- Foot bearing housing of a hand-cranked honey extractor. It is welded into the middle of the drum's floor and carries the spinning basket.
- Datum: top of the floor's flat crown, 44 mm across. Around it the floor falls away at 10 degrees. The floor is 0.61 mm stainless 304 and can be pierced to suit.
- The spindle is 15.9 mm thick. Its lower end lies 12.3 mm above the datum and has a 120 degree countersink, which rests on a loose 10 mm ball.
- A bought plain bush guides the spindle: bore 16, outside 18, body 11 mm long, flange 24 x 1 mm.
- The basket's spokes sweep past 30.7 mm above the datum.
- Loads: 230 N down; up to 190 N sideways when one frame is missing at 300 rpm.
- Honey, hot water, food contact.
- 1,500 a year.

The sheet is the weak partner here: 230 N on a flat crown of 0.61 mm would bend it. So the cup has a 44 mm flange that covers the crown and hands the load to the cone round it. The flange is 1.5 mm thick and rises in a taper to the 24 mm body, which lets honey run off. The body passes 3 mm through the floor.

I turn it from 304 bar, which welds cleanly to the floor. An 18 mm bore, 13 mm deep, takes the bush. Below it a 17.5 mm drilling makes room for the ball and ends in a 118 degree point. That point centres the ball without another operation and puts it at the right height for the spindle.

The top stands 24 mm above the crown, to keep the mouth out of the honey for as long as possible. The bush's flange then lies under 6 mm below the spokes, so the 11 mm body cannot creep out.

CAD program (FreeCAD, mm):

```python
"""Bearing cup."""

import FreeCAD as App
import Part
from FreeCAD import Vector
from math import radians, tan

CROWN_R = 22
CUP_D, CUP_BELOW, CUP_ABOVE = 24, 3, 24  # the spokes close above it keep its bush in
CUP_FLANGE_D, CUP_FLANGE_T, CUP_FLANGE_RISE = 2 * CROWN_R, 1.5, 3  # covers the flat crown, so that the cone carries the basket without bending
CUP_BORE = 18
CUP_BORE_L = 13
CUP_DRILL = 17.5
CUP_DEPTH = 16
DRILL_POINT = 118


def slope(angle):
    return tan(radians(angle))


def drilled(d, depth):
    """A blind hole down from z = 0, with the drill's point."""
    bottom = Vector(0, 0, -depth)
    shank = Part.makeCylinder(d / 2, depth, bottom)
    point = Part.makeCone(d / 2, 0, d / 2 / slope(DRILL_POINT / 2), bottom, Vector(0, 0, -1))
    return shank.fuse(point)


flange = Part.makeCylinder(CUP_FLANGE_D / 2, CUP_FLANGE_T).fuse(
    Part.makeCone(CUP_FLANGE_D / 2, CUP_D / 2, CUP_FLANGE_RISE, Vector(0, 0, CUP_FLANGE_T))
)

cup = Part.makeCylinder(CUP_D / 2, CUP_BELOW + CUP_ABOVE, Vector(0, 0, -CUP_BELOW))
cup = cup.makeChamfer(0.5, [e for e in cup.Edges if isinstance(e.Curve, Part.Circle)])
cup = cup.fuse(flange)
cup = cup.cut(drilled(CUP_DRILL, CUP_DEPTH).translated(Vector(0, 0, CUP_ABOVE)))  # its point centres the ball
cup = cup.cut(Part.makeCylinder(CUP_BORE / 2, CUP_BORE_L, Vector(0, 0, CUP_ABOVE - CUP_BORE_L)))

result = cup.removeSplitter()
Part.show(result)
```
